On the flank of a battery truck, copper contact strips meet the fingers of a charging station at up to 58 V and 40 A. They need an insulating carrier, 300 a year. From its centre, two power strips of 166 × 37 lie at y = ±46 and two signal strips of 60 × 20 at x = ±40, all 4.76 mm thick. M5 x 16 countersunk screws hold them at (±68, ±46) and (±60, 0). Current leaves to the back through 11.1 mm copper posts at (0, ±46) and M5 screws at (±20, 0). The steel wall behind has a window 70 wide and 124 high on the same centre, and M6 threads at x = ±82. The carrier may stand out 35 mm.

The carrier must insulate, hold threads and stay flat under the station's fingers. Phenolic laminate does all three, and routing it from 19 mm sheet needs no mould at 300 a year.

Thickness is settled by the power strips' screws, which stand over the steel wall and not over its window. They enter 11.2 mm below the strip, and the laminate under the 3.5 mm pockets is 15.5 mm thick. That leaves 4.3 mm between screw and steel.

The pockets locate the strips with 0.3 mm play all round and let them stand 1.3 mm proud for contact. The posts get 11.5 mm clearance holes. The two M6 heads sit in bores 9.6 mm deep, below the face and out of the fingers' way. The plate measures 180 × 143, with its long front edges chamfered.

The part in FreeCAD (millimetres):

```python
"""Charging base."""

import FreeCAD as App
import Part
from FreeCAD import Vector

PL19 = 19.05
CLEAR = {3: 3.4, 4: 4.5, 5: 5.5, 6: 6.6, 8: 9, 10: 11, 12: 13.5}  # clearance holes
CHARGE_PLATE = (180, 143)
CHARGE_SCREW_X = 82
CHARGE_POCKET, CHARGE_SINK, CHARGE_SEAT, CHARGE_CHAMFER = 3.5, 9.6, 13, 5
POWER_STRIP, POWER_Y, POWER_SCREW_X = (166, 37), 46, 68
PILOT_STRIP, PILOT_X, PILOT_SCREW_X = (60, 20), 40, 20
TERMINAL_HOLE = 11.5
SIDES = (-1, 1)


def paired(points):
    return [(s * p[0], *p[1:]) for p in points for s in SIDES]


def holes(points, diameter, z=0, depth=PL19):
    """Round holes, from z upwards."""
    return [Part.makeCylinder(diameter / 2, depth, Vector(x, y, z)) for x, y in points]


POWER_SCREW_AT = [(s * POWER_SCREW_X, t * POWER_Y) for t in SIDES for s in SIDES]
CONTACT_SCREW_AT = POWER_SCREW_AT + paired([(PILOT_X + PILOT_SCREW_X, 0)])
POWER_TERMINALS, PILOT_TERMINALS = [(0, t * POWER_Y) for t in SIDES], paired([(PILOT_X - PILOT_SCREW_X, 0)])
CHARGE_SCREW_AT = paired([(CHARGE_SCREW_X, 0)])


def strip_bed(size, x, y):
    length, width = size[0] + 0.6, size[1] + 0.6
    corner = Vector(x - length / 2, y - width / 2, PL19 - CHARGE_POCKET)
    bed = Part.makeBox(length, width, CHARGE_POCKET, corner)
    upright = [e for e in bed.Edges if e.BoundBox.ZLength > CHARGE_POCKET / 2]
    return bed.makeFillet(4.3, upright)


base = Part.makeBox(*CHARGE_PLATE, PL19, Vector(-CHARGE_PLATE[0] / 2, -CHARGE_PLATE[1] / 2, 0))
long_top_edges = [
    e for e in base.Edges
    if abs(e.CenterOfMass.z - PL19) < 0.01 and abs(e.CenterOfMass.x) < 0.01
]
base = base.makeChamfer(CHARGE_CHAMFER, long_top_edges)

base = base.cut(
    holes(CONTACT_SCREW_AT, 5)
    + holes(POWER_TERMINALS, TERMINAL_HOLE)
    + holes(PILOT_TERMINALS, CLEAR[5])
    + holes(CHARGE_SCREW_AT, CLEAR[6])
)
base = base.cut(
    [strip_bed(POWER_STRIP, 0, t * POWER_Y) for t in SIDES]
    + [strip_bed(PILOT_STRIP, s * PILOT_X, 0) for s in SIDES]
    + holes(CHARGE_SCREW_AT, CHARGE_SEAT, PL19 - CHARGE_SINK, CHARGE_SINK)
)

result = base.removeSplitter()
Part.show(result)
```
